- Underside of a keypad that lies loose on a physician's desk.
- The case above it is in two pieces, keypad and wrist rest, that meet 70 mm in front of the middle. Nothing else joins them.
- The case is about 326 mm wide and 212 mm deep, with walls of 3 mm. The floor lies inside the walls, flush with their lower edge.
- Datum: the middle of the case. Bosses for 2.9 mm tapping screws at (±153, −88) in the wrist rest, and at (±153, −64) and (±153, 97) in the keypad. They can end anywhere up to 2 mm above the lower edge.
- Four rubber feet, 10 mm across, are glued on at (±135, ±85).
- Keys are pressed and a trackball is rolled all day; the keypad mustn't creep.
- 20 a year.

The floor is what makes one case out of two pieces: two screws hold the wrist rest and four the keypad, close to the seam on both sides. So it should be stiff and should not stretch at its holes.

Aluminium would do that, but a light keypad slides under the hand. In steel 1.52 mm thick, the plate weighs about 0.32 × 0.205 × 1.52 × 7.85 = 0.78 kg and keeps the keypad where it is put.

It is a flat blank, cut by laser and powder coated. It follows the case's slightly bowed outline, 0.5 mm inside the walls, so that coating and print tolerance don't make it jam. The holes are 3.2 mm for the 2.9 mm screws.

The model, in build123d:

```python
"""Pendant floor."""

import math
from build123d import *

CUT = Mode.SUBTRACT
GAUGE_16 = 1.52


def mirrored(half, axis=0):
    """A whole outline from its half on the positive side."""
    return [*half, *(tuple(-v if k == axis else v for k, v in enumerate(c)) for c in half[::-1] if c[axis])]


def path(corners):
    """The closed wire through corners (x, y) or (x, y, radius)."""
    ends = []
    for before, corner, after in zip([corners[-1], *corners], corners, [*corners[1:], corners[0]]):
        p = Vector(corner[:2])
        u, v = (Vector(before[:2]) - p).normalized(), (Vector(after[:2]) - p).normalized()
        radius, half = corner[2] if len(corner) > 2 else 0, math.radians(u.get_angle(v)) / 2
        ends.append((p + u * (radius / math.tan(half)), p + (u + v).normalized() * (radius / math.sin(half) - radius), p + v * (radius / math.tan(half))) if radius else (p, None, p))
    edges = []
    for (start, middle, end), (following, _, _) in zip(ends, [*ends[1:], ends[0]]):
        if middle is not None:
            edges.append(Edge.make_three_point_arc(start, middle, end))
        if (following - end).length > 1e-6:
            edges.append(Edge.make_line(end, following))
    return Wire(edges)


def shifted(corners, by, closed=True):
    """The outline moved to its left (inward, if it runs anticlockwise), with its radii."""
    out = []
    for k, corner in enumerate(corners):
        p, before, after = Vector(corner[:2]), Vector(corners[k - 1][:2]), Vector(corners[(k + 1) % len(corners)][:2])
        u, v = (p - before).normalized(), (after - p).normalized()
        if not closed:
            u, v = v if k == 0 else u, u if k == len(corners) - 1 else v
        q = p + Vector(-u.Y - v.Y, u.X + v.X) * (by / (1 + u.dot(v)))
        radius = corner[2] if len(corner) > 2 else 0
        out.append((q.X, q.Y, max(radius - math.copysign(1, u.cross(v).Z) * by, 0) if radius else 0))
    return out


class Contour(BaseSketchObject):
    """A polygon with rounded corners."""

    def __init__(self, corners, mode=Mode.ADD):
        face = Face(path(corners))
        super().__init__(face if face.normal_at().Z > 0 else -face, mode=mode)


PENDANT_WIDTH = 326
PENDANT_DEPTH = 212
PENDANT_WALL = 3
PENDANT_FLOOR_SCREWS = [(x, y) for x in (-153, 153) for y in (-88, -64, 97)]


def pendant_plan(inset):
    w, d = PENDANT_WIDTH / 2, PENDANT_DEPTH / 2
    return shifted(mirrored([(w - 3, -d, 7), (w + 2, 0, 1500), (w - 3, d, 7)]), inset)


with BuildPart() as floor:
    with BuildSketch():
        Contour(pendant_plan(PENDANT_WALL + 0.5))
        with Locations(*PENDANT_FLOOR_SCREWS):
            Circle(1.6, mode=CUT)
    extrude(amount=GAUGE_16)

result = floor.part
```
